Design the hollow shaft that links motor, brake and gear input in a robot's elbow joint. It turns at up to 3,000 rpm and carries about 1.3 N m at peak.

Distances run rearward from the end face of the gear's input hub.
- Gear hub: 34 mm diameter, six M3 threads on a 27.5 mm circle.
- Magnet ring: 40 mm bore, from 1 to 11 mm, bonded, slid on from the rear.
- Ball bearing: 25 mm bore, from 17 to 24 mm.
- Brake disc: hexagonal bore, 22.08 mm across flats, from 27.5 to 33.5 mm; it must slide freely.
- Encoder hub: 19 mm bore; stops at 34 mm and has room for the shaft to 42.5 mm.
- A slowly turning tube of 15 mm diameter passes through the whole length and must not be touched.
- Everything behind the magnet ring is fitted after the shaft is on the gear.
- 1,000 a year.

All neighbours sit on one axis and, from the magnet ring on, get smaller toward the rear, so the shaft is turned in steps from 7075-T6 bar. Hard anodising protects the hexagon, where the brake disc slides. Aluminium keeps the inertia low.

At the front a cup reaches 2 mm over the gear's hub and centres on it. Its 43 mm rim is also the stop for the magnet ring on its 39.95 mm seat.

Three M3 screws, in every other thread of the hub, hold the shaft. Their circle of 27.5 mm is so close to the 25 mm bearing seat that heads and driver would foul it. Three 6 mm flutes along the shaft let them pass, and still leave 2.8 mm of wall at the bore.

The bearing is pressed on a 25.01 mm journal against a collar. Behind it the hexagon is 8.5 mm long, and its end stops the encoder hub on the 18.97 mm tail. The 15.8 mm bore keeps 0.4 mm round the tube.

CAD program (CadQuery, mm):

```python
"""Rotor shaft 20. The end face of the gear's input hub lies at z = -31.5, and the rear is toward -z."""

import math
import cadquery as cq

PILOT_L = 2
FLUTE_D = 6
SLIP = 0.03
BOND = 0.05
TIGHT = 0.01
HUB_STOP = -4.5
HUB_SHOULDER = 4
CLEAR = 3.4

# A joint's sizes, with the heights that follow from them.
coil, bearing, tube_bearing = 5, (25, 37, 7), (15, 21, 4)
hexagon, tail_d = 22, 19
out_z, gear_l = 19, 51.5
hub_d, hub_pcd, hub_l = 34, 27.5, 16
rotor, stack, brake_l = 40, 10, 13

hub_end = out_z + 1 - gear_l
stack_top = hub_end - 1
stack_end = stack_top - stack
seat_end = hub_end + 4 - hub_l
wall = stack_end - coil - 1
back = wall - bearing[2] - 1.5
brake_end = back - brake_l
shaft_stop, shaft_end = brake_end - HUB_STOP, brake_end - HUB_SHOULDER + 0.3
bore = tube_bearing[0] + 0.8

# From the tail: encoder hub, brake, bearing, magnets, and a cup that centres on the gear's hub.
tail, corners, journal, seat = tail_d - SLIP, bearing[0] - SLIP, bearing[0] + TIGHT, rotor - BOND
collar, cup, top, hub = bearing[0] + 1.3, max(rotor, hub_d) + 3, hub_end + PILOT_L, hub_d + SLIP
outside = [
    (tail - 0.6, shaft_end), (tail, shaft_end + 0.3), (tail, shaft_stop),
    (corners, shaft_stop), (corners, back), (journal, back + 1), (journal, wall),
    (collar, wall), (collar, seat_end),
    (seat - 0.6, seat_end), (seat, seat_end + 0.3), (seat, stack_top),
    (cup, stack_top), (cup, top),
]
inside = [(bore, shaft_end), (bore, hub_end), (hub, hub_end), (hub, top - 0.3), (hub + 0.6, top)]

shaft = (
    cq.Workplane("XZ")
    .polyline([(d / 2, z) for d, z in outside + inside[::-1]])
    .close()
    .revolve(360, (0, 0), (0, 1))
)

# Three screws into every other thread of the gear's hub, as seen from the tail.
rear = cq.Plane(origin=(0, 0, seat_end), xDir=(1, 0, 0), normal=(0, 0, -1))
spots = cq.Workplane(rear).polarArray(hub_pcd / 2, 90, 360, 3)
holes = spots.circle(CLEAR / 2).extrude(-(hub_end - seat_end + 0.5))
shaft = shaft.cut(holes)

# the screws' heads pass along the tail
flutes = spots.circle(FLUTE_D / 2).extrude(seat_end - shaft_end)
shaft = shaft.cut(flutes)

# a hexagon drives the brake disc
around_hexagon = (
    cq.Workplane("XY", origin=(0, 0, back))
    .circle(bearing[0])
    .polygon(6, hexagon / math.cos(math.radians(30)))
    .extrude(shaft_stop - back)
)
shaft = shaft.cut(around_hexagon)

result = shaft
```
